This link joins a robot's upper arm to its forearm drive. Datum: the J3 axis; Y toward the drive side, Z toward the forearm. It swings in a fork 84 mm wide.

- Drive side: reducer output, 54 mm across, face at y = 26, eight M6 on a 34 mm circle. The reducer's fixed nose round it is 72 mm across.
- Cable side: bearing 6808 (40 × 52 × 7), outer face at y = −41.5, on a 1.5 mm wave spring of 160 N.
- Top, z = 92: an 80 mm square housing about x = −10, with a 57.9 mm spigot, four M5 at ±30 mm and a 3 mm dowel at y = 34.5.
- Inside: a 42 mm square motor hangs from a 7 mm plate, 80 × 45 mm with its slide, top face at z = 50. Its belt runs above.
- A 13 mm cable bundle comes in through the bearing and leaves upward at x = −10.
- Back, z = −30: a plate with the motor's plugs on two M3, and a cover over it on three.
- Rear, x = −60: a pad with two spare M4, 24 mm apart at z = 40.
- With J3 at zero, a 4 mm pin passes through the fork's cable side into the elbow at z = 44.

J3 gives 96 N m at peak. Motor and plugs must be reachable. 600 a year.

Motor, belt and cables all need room inside, so the elbow is a hollow box, sand-cast in A356 round one core and milled from five sides. It is faced to 80 mm, which leaves 2 mm to each side of the fork.

The motor's plate bolts up against a 7 mm shelf, and the belt runs in an opening through it. The back is open, so the motor goes in there and the cutter reaches the shelf's underside the same way.

The reducer's eight M6 are put in from inside, through the drive-side wall. At 10 kN each they hold 8 × 10,000 × 0.15 × 0.017 = 204 N m by friction, twice the peak. Two 5 mm dowels set the angle.

The tight spot is the shoulder behind the 6808's spring. The motor's opening leaves it 1.5 mm thick, which is ample for 160 N. An 8 mm hole in the cable side gives sight of the belt.

CAD program (CadQuery, mm):

```python
"""Elbow."""

import math

import cadquery as cq


class Hub(tuple):
    """In an outline: a round end (x, y, r) about this centre; a plain triple is a corner with its radius."""


ELBOW_OFFSET = 10
PITCH = {2: 0.4, 2.5: 0.45, 3: 0.5, 4: 0.7, 5: 0.8, 6: 1, 8: 1.25}
CLEAR = {2.5: 2.9, 3: 3.4, 4: 4.5, 5: 5.5, 6: 6.6, 8: 9}
HEAD = {2.5: 4.5, 3: 5.5, 4: 7, 5: 8.5, 6: 10, 8: 13}  # ISO 4762
B6808_BORE, B6808_D, B6808_WIDTH = 40, 52, 7
LEAD = 0.5
WAVE_GAP = 1.5
SPRING_BOSS = 2  # the castings are so much thicker behind a wave spring's shoulder
STOCK = 2
PLATE_T = 7
BEARING_WALL = 2
R3_LENGTH, R3_NOSE, R3_OUT = 31, 72, 54
R3_OUT_PCD, R3_OUT_COUNT, R3_OUT_SCREW = 34, 8, 6
R3_PIN_D, R3_PIN_PCD, R3_PIN_ANGLES = 5, 44, [22.5, 202.5]
CLOCK_D = 3
CLOCK_SHORT = (8, 4)
ZERO_D = 4
ZERO_DEPTH = 4
ZERO3 = 44
PILOT_DEPTH = 2
BELT4_LENGTH, BELT4_PITCH, BELT4_TEETH = 141, 3, (20, 32)
ELBOW_PLATE_SCREWS = [(-18, 17.3), (-2, 17.3)]
R3_Y = 57
ELBOW_R = 56
ELBOW_HALF = 40
NECK_Z = 92
ROLL_BEVEL = 7
ELBOW = [Hub((0, 0, ELBOW_R)), (49, 52, 25), (30.4, 85, 20), (30.4, 104, 1), (-50.4, 104, 1), (-50.4, 82, 60), (-58, 40, 90)]
ELBOW_LEVELS = [(0, 0), (ELBOW_HALF - ROLL_BEVEL, 0.9), (ELBOW_HALF, ROLL_BEVEL)]
ELBOW_ROOM = [Hub((0, 0, 50.5)), (43, 51, 12), (27, 80, 5), (-45, 80, 5), (-51.5, 40, 60)]
ELBOW_WALLS, SHELF_Z, SHELF_T, ELBOW_BACK, ELBOW_COVER_Y = (-32, 18), 50, 7, -30, (-32, 24)
ELBOW_COVER_SCREWS = [(-30, 18.5), (30, 18.5), (-41, -20)]
ELBOW_PAD, ELBOW_PAD_HOLES = [(-60, 33, 2), (-44, 33, 1), (-44, 47, 1), (-60, 47, 2)], 24
SIGHT_AT = (-25, 65)
SIGHT_D = 8
ROLL_SCREWS = [(x, y) for x in (-30, 30) for y in (-30, 30)]
ROLL_PILOT = 58
ROLL_PIN = (0, 34.5)
CARRIER_D = 38
BELT4_LEAN = -17
M4_PLATE_SCREWS = [(0, -25), (-18, -18), (-20, 7.5)]
SHELF_FACE, ELBOW_HATCH = (2.75, -8.5, 80.5, 45, 9.7), (2.75, -8.6, 81.5, 45.8, 9.7)  # the J4 plate's seat, with room for all of its slide, and the hatch through which it is milled
ELBOW_HATCH_TO = 33  # the hatch's flank runs on past the J3 bearing, and faces the back of its spring's shoulder
T3_BEARING_AT = ELBOW_HALF + WAVE_GAP


def way(degrees):
    return cq.Vector(math.cos(math.radians(degrees)), math.sin(math.radians(degrees)), 0)


def polar(pcd, angles):
    return [(way(angle) * (pcd / 2)).toTuple()[:2] for angle in angles]


def ring(pcd, count, phase=0):
    return polar(pcd, [phase + 360 * k / count for k in range(count)])


def on_z(z, spots=((0, 0),), up=1):
    """Places on a face that looks along +Z or -Z; each has its own Z pointing out of the metal."""
    return [cq.Location(cq.Plane((x, y, z), (1, 0, 0), (0, 0, up))) for x, y in spots]


def on_y(y, spots=((0, 0),), up=1):
    return [cq.Location(cq.Plane((x, y, z), (1, 0, 0), (0, up, 0))) for x, z in spots]


def on_x(x, spots=((0, 0),), up=1):
    return [cq.Location(cq.Plane((x, y, z), (0, 1, 0), (up, 0, 0))) for y, z in spots]


def outline(workplane, nodes, inset=0):
    """A closed outline of lines and arcs, anticlockwise through hubs and rounded corners, drawn inset."""
    reach = [p[2] if isinstance(p, Hub) else 0 for p in nodes]
    sides, arcs = [], []
    for k, a in enumerate(nodes):
        n = (k + 1) % len(nodes)
        dx, dy = nodes[n][0] - a[0], nodes[n][1] - a[1]
        angle = math.degrees(math.atan2(dy, dx) - math.acos((reach[k] - reach[n]) / math.hypot(dx, dy)))
        sides.append((angle, way(angle).dot(cq.Vector(a[0], a[1], 0)) + reach[k] - inset))
    for p, (a, c), (b, d) in zip(nodes, sides[-1:] + sides, sides):
        turn = (b - a) % 360
        if isinstance(p, Hub):
            centre, r = cq.Vector(p[0], p[1], 0), p[2] - inset
        else:
            turn -= 360 * (turn > 180)
            r, m, n = max(p[2] - inset, 1) if turn > 0 else -p[2] - inset, way(a), way(b)
            cross = m.x * n.y - m.y * n.x
            centre = cq.Vector(((c - r) * n.y - (d - r) * m.y) / cross, ((d - r) * m.x - (c - r) * n.x) / cross, 0)
        arcs.append([(centre + way(a + turn * t) * r).toTuple()[:2] for t in (0, 0.5, 1)])
    path = workplane.moveTo(*arcs[0][0])
    for (_, middle, end), following in zip(arcs, arcs[1:] + arcs[:1]):
        path = path.threePointArc(middle, end).lineTo(*following[0])
    return path.close()


def rounded(x, y, width, height, r):
    return [(x + i * width / 2, y + j * height / 2, r) for i, j in ((-1, -1), (1, -1), (1, 1), (-1, 1))]


def across(y0, y1, nodes):
    return outline(cq.Workplane("XZ", origin=(0, y1, 0)), nodes).extrude(y1 - y0)


def along(z0, z1, nodes):
    return outline(cq.Workplane("XY", origin=(0, 0, z0)), nodes).extrude(z1 - z0)


def slab(nodes, levels):
    """A body that is symmetric about y = 0: the side outline, drawn in by so much at each (y, inset)."""
    rows = [(-y, inset) for y, inset in levels[:0:-1]] + levels
    wires = [outline(cq.Workplane("XZ", origin=(0, y, 0)), nodes, inset).val() for y, inset in rows]
    return cq.Workplane(obj=cq.Solid.makeLoft(wires, True))


def hole(places, section):
    tool = cq.Workplane("XZ").polyline(section).close().revolve(360, (0, 0, 0), (0, 1, 0)).val()
    return cq.Workplane("XY").pushPoints(places).eachpoint(lambda at: tool.moved(at), True)


def core_d(size):
    return {2.5: 2.05, 8: 6.8}.get(size, round(size - PITCH[size], 1))


def drill(places, d, depth):
    """Holes through a wall of that depth, with the drill's run-out."""
    depth += 0.3
    return hole(places, [(0, 0), (0, -depth - 0.3 * d), (d / 2, -depth), (d / 2, 0)])


def tap(places, size, depth, through=False):
    """Metric threads, drilled two pitches deeper; in a through hole the tap runs two pitches past the wall."""
    depth += 2.2 * PITCH[size] * through
    core, end = core_d(size) / 2, depth + 2 * PITCH[size]
    return hole(places, [(0, 0), (0, -end - 0.6 * core), (core, -end), (core, -depth), (size / 2, -depth), (size / 2, 0)])


def ream(places, d, depth, through=False):
    """H7 holes for dowels and bushes."""
    core = d / 2 - 0.1
    tip = [(0, -depth)] if through else [(0, -depth - 1 - 0.6 * core), (core, -depth - 1), (core, -depth)]
    return hole(places, [(0, 0), *tip, (d / 2, -depth), (d / 2, 0)])


def seat(places, d, depth, lead=LEAD):
    """H7 bores for bearings and pilots, with their lead-in."""
    return hole(places, [(0, 0), (0, -depth), (d / 2, -depth), (d / 2, -lead), (d / 2 + lead, 0)])


def recess(places, d, depth):
    """Round clearance pockets."""
    return hole(places, [(0, 0), (0, -depth), (d / 2, -depth), (d / 2, 0)])


def block(x0, x1, y0, y1, z0, z1):
    return cq.Workplane("XY").box(x1 - x0, y1 - y0, z1 - z0, centered=False).translate((x0, y0, z0))


def centres(length, pitch, teeth):
    """The distance between the pulleys that a stock belt gives."""
    small, large = (n * pitch / math.pi for n in teeth)
    free = length - math.pi * (small + large) / 2
    return (free + math.sqrt(free ** 2 - 2 * (large - small) ** 2)) / 4


def shoulder(bore, d):
    """The diameter of a housing's shoulder, which meets one ring only."""
    return round(d - 0.3 * (d - bore))


B6808_SHOULDER = shoulder(B6808_BORE, B6808_D)
T3_FLOOR = T3_BEARING_AT - B6808_WIDTH - WAVE_GAP  # the shoulder in the link on which the trunnion's wave spring lies


def spring_boss(d, wall):
    """Behind that shoulder, on the inner face of the link's wall."""
    r = d / 2 + BEARING_WALL
    return cq.Workplane(obj=cq.Solid.makeCone(r + 2 * SPRING_BOSS, r, SPRING_BOSS, cq.Vector(0, wall, 0), cq.Vector(0, 1, 0)))


M4_XY = (way(BELT4_LEAN) * centres(BELT4_LENGTH, BELT4_PITCH, BELT4_TEETH)).toTuple()[:2]


def on_roll(spots=((0, 0),)):
    """Spots about the roll axis."""
    return [(x - ELBOW_OFFSET, y) for x, y in spots]


def elbow_skin():
    neck = cq.Workplane("XY").box(200, 200, 200).translate((0, 0, NECK_Z - 100))
    return slab(ELBOW, ELBOW_LEVELS).intersect(neck).union(slab(ELBOW_PAD, [(0, 0), (15, 0.4), (21, 4)]))


def belt4_way(gap):
    return [Hub((-ELBOW_OFFSET, 0, 17 + gap)), Hub((M4_XY[0] - ELBOW_OFFSET, M4_XY[1], 12 + gap))]


def elbow_room():
    """The cored hollow, parted by the shelf of the J4 motor and open to the back, the neck and the cable side."""
    nose_from = R3_Y - R3_LENGTH + PILOT_DEPTH + STOCK
    carrier_from = SHELF_Z + SHELF_T + 1
    return (
        across(*ELBOW_WALLS, ELBOW_ROOM)
        .cut(block(-60, 60, -50, 50, SHELF_Z - 1.5, SHELF_Z + SHELF_T))
        .cut(block(-60, 60, -50, 50, -70, ELBOW_BACK + 6))
        .union(along(-70, ELBOW_BACK + 12, rounded(3, -9, 79, 45, 4)))
        .cut(spring_boss(B6808_D, ELBOW_WALLS[0]))
        .union(along(SHELF_Z - 5, SHELF_Z + 12, belt4_way(1)))
        .union(cq.Workplane("XY", origin=(-ELBOW_OFFSET, 0, 70)).circle((ROLL_PILOT - 5) / 2).extrude(NECK_Z + 20 - 70))
        .union(cq.Workplane("XY", origin=(-ELBOW_OFFSET, 0, carrier_from)).circle((CARRIER_D + 4) / 2).extrude(75 - carrier_from))
        .union(cq.Workplane("XZ", origin=(0, -20, 0)).circle((B6808_SHOULDER - 5) / 2).extrude(35))
        .union(cq.Workplane("XZ", origin=(0, 55, 0)).circle((R3_NOSE - 2) / 2).extrude(55 - nose_from))
    )


def make_elbow():
    face = R3_Y - R3_LENGTH
    return (
        elbow_skin()
        .cut(elbow_room())
        .cut(block(-70, 70, *ELBOW_COVER_Y, -70, ELBOW_BACK))
        .cut(along(ELBOW_BACK, ELBOW_HATCH_TO, rounded(*ELBOW_HATCH)))
        .cut(along(SHELF_Z - PLATE_T, SHELF_Z, rounded(*SHELF_FACE)))
        .cut(recess(on_y(ELBOW_WALLS[1], up=-1), R3_OUT_PCD + HEAD[R3_OUT_SCREW] + 1, 1))
        .cut(recess(on_y(ELBOW_HALF), R3_NOSE + 2, ELBOW_HALF - face - PILOT_DEPTH))
        .cut(seat(on_y(face + PILOT_DEPTH), R3_OUT, PILOT_DEPTH))
        .cut(drill(on_y(face, ring(R3_OUT_PCD, R3_OUT_COUNT)), CLEAR[R3_OUT_SCREW], face - ELBOW_WALLS[1]))
        .cut(ream(on_y(face, polar(R3_PIN_PCD, R3_PIN_ANGLES)), R3_PIN_D, face - ELBOW_WALLS[1], through=True))
        .cut(seat(on_y(-ELBOW_HALF, up=-1), B6808_D, ELBOW_HALF - T3_FLOOR))
        .cut(recess(on_y(-T3_FLOOR, up=-1), B6808_SHOULDER, 2 + SPRING_BOSS))
        .cut(ream(on_y(-ELBOW_HALF, [(0, ZERO3)], -1), ZERO_D, ZERO_DEPTH))
        .cut(ream(on_y(-ELBOW_HALF, [SIGHT_AT], -1), SIGHT_D, ELBOW_HALF + ELBOW_WALLS[0], through=True))
        .cut(seat(on_z(NECK_Z, on_roll()), ROLL_PILOT, 12.5))
        .cut(tap(on_z(NECK_Z, on_roll(ROLL_SCREWS)), 5, 11.5))
        .cut(ream(on_z(NECK_Z, on_roll([ROLL_PIN])), CLOCK_D, CLOCK_SHORT[1]))
        .cut(tap(on_z(SHELF_Z, on_roll(M4_PLATE_SCREWS), -1), 4, SHELF_T, through=True))
        .cut(tap(on_z(ELBOW_BACK, ELBOW_COVER_SCREWS + ELBOW_PLATE_SCREWS, -1), 3, 6, through=True))
        .cut(tap(on_x(ELBOW_PAD[0][0], [(y * ELBOW_PAD_HOLES / 2, 40) for y in (-1, 1)], -1), 4, 10, through=True))
    )


result = make_elbow()
```
